This part of a delivery robot joins a drive wheel to the castor behind it and carries the frame. Places are (y rearward, z up) from the floor under the axle. A 19 mm axle sits at (0, 82.5), its 1.5 mm flat down; a brake is screwed against the outer face with M6 at (±42, 82.5). The frame's 30 mm sleeve rests at (125, 124) with 820 N, and the part tips 9 degrees past it, wheel down, about a pressed 20 mm pin at (174.9, 100.8). At z 102, M8 screws at y 224 and 284 hold a seat whose castor, 40 outboard, pushes up 1,000 N at y 270. On top stand M6-studded buffers: at y 32 inside a 68 mm spring reaching z 176, and at y 245, 10 high, 2.3 below a stop at z 136.3. Room: 35 wide, z 60 to 158. 1,200 a year.

Bores, slots and threads in three directions must agree, so I mill it from 6061-T6, 30 mm thick. It is symmetrical about its middle plane, and one part serves both sides.

The axle goes into a 19.06 mm slot, open below, so that a wheel comes off downward; a cap on two M6 threads clamps its flat. Above the slot remain 16 mm of metal.

Tipping 9 degrees moves the sleeve 8.6 mm, so its slot is 30.8 wide and 38.6 long, at 60.5 degrees to the horizontal. The weakest section there is the 34 mm below the slot: 820 N, borne at the axle and at y 270, gives 55 N m and about 9.5 MPa.

The tail is 22 mm deep. At the first M8 thread 1,000 N × 46 mm gives 26 MPa, plus 12 in twist. The top faces follow from the spring and the stop: z 108 in front, z 124 behind. A spare hole in the tail holds the blank while its outline is milled.

CAD program (OpenSCAD, mm):

```openscad
// Swing arm.

$fn = 96;
EPS = 0.01;

PITCH = 1;  // M6
CORE = 5;
CLEAR = 6.6;
WHEEL_D = 165;
AXLE_Z = WHEEL_D / 2;
AXLE_END = 19;
BRAKE_SCREW_Y = 42;
CASTOR_Y = 254;
CASTOR_PLATE = [100, 80];
CASTOR_HOLES = [80, 60];
ARM_W = 30;
PIVOT_Y = 125;
PIVOT_Z = 124;
DROOP = 9;
LINK_L = 55;
LINK_SLOPE = 25;
SLEEVE = 30;  // turns on the shaft, and lies in the rocker's slot
SLEEVE_PLAY = 0.8;
ARM_FOOT = [-52, 183];
ARM_FOOT_Z = 75;
ARM_NOSE = 16;
ARM_BACK = 50;
ARM_BACK_Z = 108;
ARM_BOSS = [110, 146];
ARM_TOP = 154;
ARM_KNEE = 210;
ARM_TAIL_Z = [102, 124];
ARM_BLEND = 8;
ARM_TAP = 15;
ARM_FIXTURE_Y = 262;
SLOT_PLAY = 0.06;
PIVOT_D = 20;
PIVOT_CHAMFER = 0.5;
CAP_SCREW_Y = 17;
BUFFER_STUD = 10;
SPRING_Y = 32;
HEEL_Y = 245;
SIDES = [-1, 1];

PIN_Y = PIVOT_Y + LINK_L * cos(LINK_SLOPE);
PIN_Z = PIVOT_Z - LINK_L * sin(LINK_SLOPE);
BUFFERS = [[SPRING_Y, ARM_BACK_Z], [HEEL_Y, ARM_TAIL_Z[1]]];
ARM_END = CASTOR_Y + CASTOR_PLATE[1] / 2;

// A plain hole from the origin down.
module hole(d, depth) {
    translate([0, 0, -depth])
        cylinder(d = d, h = depth + EPS);
}

// Blind M6 thread, drilled three pitches deeper.
module tapped(depth) {
    hole(6, depth);
    hole(CORE, depth + 3 * PITCH);
}

function unit(v) = v / norm(v);

// Points of the arc that rounds corner p between its neighbours a and b.
function corner_arc(a, p, b, r) =
    let (
        u = unit(a - p),
        v = unit(b - p),
        half = acos(u * v) / 2,
        centre = p + unit(u + v) * r / sin(half),
        from = p + u * r / tan(half) - centre,
        start = atan2(from[1], from[0]),
        turn = (u[1] * v[0] - u[0] * v[1] > 0 ? 1 : -1) * (180 - 2 * half),
        steps = ceil($fn * abs(turn) / 360)
    )
    [for (i = [0 : steps])
        centre + r * [cos(start + turn * i / steps), sin(start + turn * i / steps)]];

module rounded(points, radii) {
    n = len(points);
    polygon([for (i = [0 : n - 1])
        each corner_arc(points[(i + n - 1) % n], points[i], points[(i + 1) % n], radii[i])]);
}

// The rocker from the side, (y, z) about the floor under the axle.
module arm_outline() {
    nose = ARM_FOOT[0];
    heel = ARM_FOOT[1];
    low = ARM_TAIL_Z[0];
    high = ARM_TAIL_Z[1];
    slot = (AXLE_END + SLOT_PLAY) / 2;
    corners = [
        [nose, ARM_FOOT_Z],
        [heel, ARM_FOOT_Z],
        [ARM_KNEE, low],
        [ARM_END, low],
        [ARM_END, high],
        [ARM_BOSS[1] + ARM_TOP - high, high],
        [ARM_BOSS[1], ARM_TOP],
        [ARM_BOSS[0], ARM_TOP],
        [ARM_BACK, ARM_BACK_Z],
        [nose + ARM_NOSE, ARM_BACK_Z],
        [nose, ARM_BACK_Z - ARM_NOSE]
    ];
    difference() {
        rounded(corners, [3, ARM_BLEND, ARM_BLEND, 3, 3, for (i = [1 : 6]) ARM_BLEND]);
        hull()
            for (z = [AXLE_Z - 2 * slot, AXLE_Z])
                translate([0, z])
                    circle(slot);
    }
}

// The way that the shaft's sleeve takes when the rocker turns about the link's pin.
module shaft_slot() {
    travel = 2 * LINK_L * sin(DROOP / 2);
    translate([PIVOT_Y, PIVOT_Z])
        rotate(90 - LINK_SLOPE - DROOP / 2)
            hull()
                for (x = [SLEEVE_PLAY / 2, travel - SLEEVE_PLAY / 2])
                    translate([x, 0])
                        circle(d = SLEEVE + SLEEVE_PLAY);
}

ARM_CASTOR_TAPS = [for (s = SIDES) CASTOR_Y + s * CASTOR_HOLES[1] / 2];
ARM_HOLES = [
    for (s = SIDES) [s * BRAKE_SCREW_Y, AXLE_Z],
    [ARM_FIXTURE_Y, (ARM_TAIL_Z[0] + ARM_TAIL_Z[1]) / 2]  // only holds the blank on the mill
];

difference() {
    rotate([90, 0, 90])
        linear_extrude(ARM_W, center = true)
            difference() {
                arm_outline();
                shaft_slot();
                translate([PIN_Y, PIN_Z])
                    circle(d = PIVOT_D);
                for (p = ARM_HOLES)
                    translate(p)
                        circle(d = CLEAR);
            }

    // Chamfers of the pin's bore
    for (m = [0, 1])
        mirror([m, 0, 0])
            rotate([90, 0, 90])
                translate([PIN_Y, PIN_Z, ARM_W / 2 - PIVOT_CHAMFER - EPS])
                    cylinder(h = PIVOT_CHAMFER + 2 * EPS,
                             r1 = PIVOT_D / 2 - EPS,
                             r2 = PIVOT_D / 2 + PIVOT_CHAMFER + EPS);

    // Cap screws, from below
    for (s = SIDES)
        translate([0, s * CAP_SCREW_Y, ARM_FOOT_Z])
            rotate([180, 0, 0])
                tapped(ARM_TAP);

    // Castor screws
    for (y = ARM_CASTOR_TAPS)
        translate([0, y, ARM_TAIL_Z[1]])
            hole(8, ARM_TAIL_Z[1] - ARM_TAIL_Z[0] + EPS);

    // Buffer studs
    for (b = BUFFERS)
        translate([0, b[0], b[1]])
            tapped(BUFFER_STUD + 2);
}
```
